On the side away from its drive, a robot's wrist is steadied by a ball bearing, 60 mm bore and 10 mm wide, whose inner ring measures 66 mm outside. This piece carries that ring from the forearm's cheek, and it is fitted from outside once the wrist stands in place. Depths count inward from the cheek's outer face. The cheek is 13 mm thick, with a 70 mm bore and six M4 threads on an 80 mm circle. The bearing lies from 16 to 26 mm deep. The drive's own bearings locate the wrist sideways, so this one must not clamp it. A plastic spool, 51.5 mm across, turns inside the piece and carries the wrist's lead. The spool's rim, 87.5 mm across, turns 7 mm outside the cheek's outer face, over the screws' heads. The radial load is 400 × 215/106, about 0.8 kN. One per robot, 300 robots a year.

Everything sits on one axis, so this is a turned sleeve with a flange. Its 70 mm pilot fills the cheek's 13 mm, and a 92 mm flange, 4 mm thick, takes six M4 screws. They have button heads, 2.2 mm high, which pass 0.8 mm under the spool's rim; cap heads, 4 mm high, would foul it. The journal is 60 mm and thus passes the cheek's bore from outside.

The shoulder beside the bearing is 65 mm across, so it can touch only the inner ring. It ends 15.5 mm deep, which leaves the bearing 0.5 mm of float and keeps it from fighting the drive's bearings.

A 52 mm bore gives the spool 0.25 mm all round and leaves a 4 mm wall under the ring. The load acts only 8 mm beyond the cheek, so bending is slight. C45 is chosen for the ring's slip fit, where a softer journal would wear. Journal, pilot and bore are cut in one chucking, so the bearing runs true to the cheek. The finish is blackening.

The part in CadQuery (millimetres):

```python
"""Trunnion. z = 0 is the cheek's outer face; +z points outward, so the brief's depths are negative here."""

import math
import cadquery as cq

LEAD = 0.8  # lead-in of seats and spigots
PLAY = 0.04  # a pilot's clearance, taken off the spigot
M4_CLEARANCE = 4.5
FLOAT = 0.5  # axial play of a steadying bearing; its reducer's own bearings locate the shaft

THIN_BEARING = (60, 78, 10)  # steadies the wrist's far side: bore, outside, width
FORK_SIDE, FORK_GAP = 67, 54  # the cheeks' outer and inner faces, from the wrist's middle plane
TRUNNION = (92, 4, 70, 52, 80)  # flange across and thick, pilot, bore, screw circle
BARREL_SIDE = FORK_GAP - 2


def spigot(across, shoulder, end):
    """From its shoulder to its end: a spigot that slips into an H7 bore."""
    r, way = (across - PLAY) / 2, math.copysign(LEAD, end - shoulder)
    return [(r, shoulder), (r, end - way), (r - LEAD, end)]


J5_BEARING_Y = BARREL_SIDE - (THIN_BEARING[2] + 1)


def trunnion_profile():
    flange, thick, pilot, bore, _ = TRUNNION
    end, journal = J5_BEARING_Y - FORK_SIDE, THIN_BEARING[0]
    shoulder, cheek = end + THIN_BEARING[2] + FLOAT, FORK_GAP - FORK_SIDE
    return [(bore / 2 + 2, thick), (flange / 2, thick), (flange / 2, 0), *spigot(pilot, 0, cheek), (journal / 2 + 2.5, cheek), (journal / 2 + 2.5, shoulder),
            (journal / 2, shoulder), (journal / 2, end + LEAD), (journal / 2 - LEAD, end), (bore / 2 + 2, end), (bore / 2, end + 2), (bore / 2, thick - 2)]


result = (
    cq.Workplane("XZ")
    .polyline(trunnion_profile())
    .close()
    .revolve(360, (0, 0, 0), (0, 1, 0))
    .faces(">Z")
    .workplane(origin=(0, 0, 0))
    .polarArray(TRUNNION[4] / 2, 30, 360, 6)
    .hole(M4_CLEARANCE, TRUNNION[1])
)
```
